- Turns an oil-filled hose through 90 degrees where it leaves a deep-sea thruster, and leads eight wires through: four of 1.9 mm and four of 1.25.
- Datum: the outer face of the housing's round neck, 20.5 mm across, and the axis of its 12.1 mm port.
- Going inward, the wall is 9 mm thick, then comes a 3 mm plate and a 4 mm M12 × 1 nut, tightened to 8 N m. The plate's hole has a flat 5.28 mm from the port's axis, a quarter turn anticlockwise from the hose as seen from outside.
- An O-ring lies in the neck, in a recess 16 mm across.
- Hose: polyurethane, 22 mm outside and 16 inside, held by a 9 mm wide clamp.
- Going outward, at most 25 mm is free.
- Sea outside, oil inside, at equal pressure down to 6,000 m. 350 a year.

Pressure is balanced, so the nut and the hose set the sizes. Titanium grade 2 stands sea water without a coating.

The body is a 21 mm cube with edges rounded to 1.5 mm; its flat face covers the O-ring's recess. The spigot is 17 mm long: 16 for wall, plate and nut, and 1 to spare. Its 8.5 mm bore takes the wires and a grommet that guards them at the corner. At 8 N m the nut pulls with about 3.3 kN, or some 100 MPa in the thread's core. A flat 5.2 mm from the axis fixes the hose's direction.

The hose tail is 16 mm across with two 16.8 mm barbs at its end. Behind them 12 mm stay plain for the clamp, up to a 17.6 mm stop.

I mill an L from both sides, then turn spigot and tail and drill each until the bores meet. Tumbling and polishing finish it.

CAD program (FreeCAD, mm):

```python
"""Elbow. The cube's centre is the origin; the threaded spigot points to -X, the nipple to +Z."""

import FreeCAD as App
import Part
from FreeCAD import Vector

ELBOW_THREAD = 12
CUBE = 21
CUBE_EDGE = 1.5
ELBOW_SPIGOT_L = 17
ELBOW_FLAT = 5.2
ELBOW_FLAT_L = 8.5
ELBOW_BORE = 8.5
NIPPLE_BORE, NIPPLE_BORE_AT = 13, -5.5
HOSE_BORE = 16
HOSE_STOP_D, HOSE_STOP_L, NIPPLE_L, BARB_D, BARB_L = 17.6, 2, 22, 16.8, 4

ORIGIN = Vector(0, 0, 0)
X, Y, Z = Vector(1, 0, 0), Vector(0, 1, 0), Vector(0, 0, 1)


def half_section(*corners):
    """The outline of a turned piece from corners (diameter, z)."""
    points = [Vector(d / 2, 0, z) for d, z in corners]
    return Part.Face(Part.makePolygon(points + points[:1]))


def nipple_corners(start, length):
    """A hose tail with two barbs, from its stop outward."""
    end = start + length
    return [(HOSE_BORE, start), (HOSE_BORE, end - 2 * BARB_L), (BARB_D, end - 2 * BARB_L + 0.4), (HOSE_BORE, end - BARB_L - 0.4),
            (BARB_D, end - BARB_L), (HOSE_BORE - 1, end)]


HOSE_START, SPIGOT_END = CUBE / 2 + HOSE_STOP_L, CUBE / 2 + ELBOW_SPIGOT_L

face = CUBE / 2
elbow = Part.makeBox(CUBE, CUBE, CUBE, Vector(-face, -face, -face))
elbow = elbow.makeFillet(CUBE_EDGE, elbow.Edges)

spigot = half_section((0, face), (ELBOW_THREAD, face), (ELBOW_THREAD, SPIGOT_END - 0.7),
                      (ELBOW_THREAD - 2 * 0.7, SPIGOT_END), (0, SPIGOT_END))
elbow = elbow.fuse(spigot.rotated(ORIGIN, Y, -90).revolve(ORIGIN, X, 360))
elbow = elbow.cut(Part.makeBox(ELBOW_FLAT_L, ELBOW_THREAD, ELBOW_THREAD,
                               Vector(-SPIGOT_END, -ELBOW_FLAT - ELBOW_THREAD, -ELBOW_THREAD / 2)))

nipple = half_section((0, face), (HOSE_STOP_D, face), (HOSE_STOP_D, HOSE_START), *nipple_corners(HOSE_START, NIPPLE_L - HOSE_STOP_L),
                      (0, face + NIPPLE_L))
elbow = elbow.fuse(nipple.revolve(ORIGIN, Z, 360))

way = half_section((0, NIPPLE_BORE_AT - 0.18 * NIPPLE_BORE), (NIPPLE_BORE, NIPPLE_BORE_AT), (NIPPLE_BORE, 40), (0, 40))
elbow = elbow.cut(way.revolve(ORIGIN, Z, 360))
elbow = elbow.cut(Part.makeCylinder(ELBOW_BORE / 2, 40, ORIGIN, Vector(-1, 0, 0)))

result = elbow.removeSplitter()
Part.show(result)
```
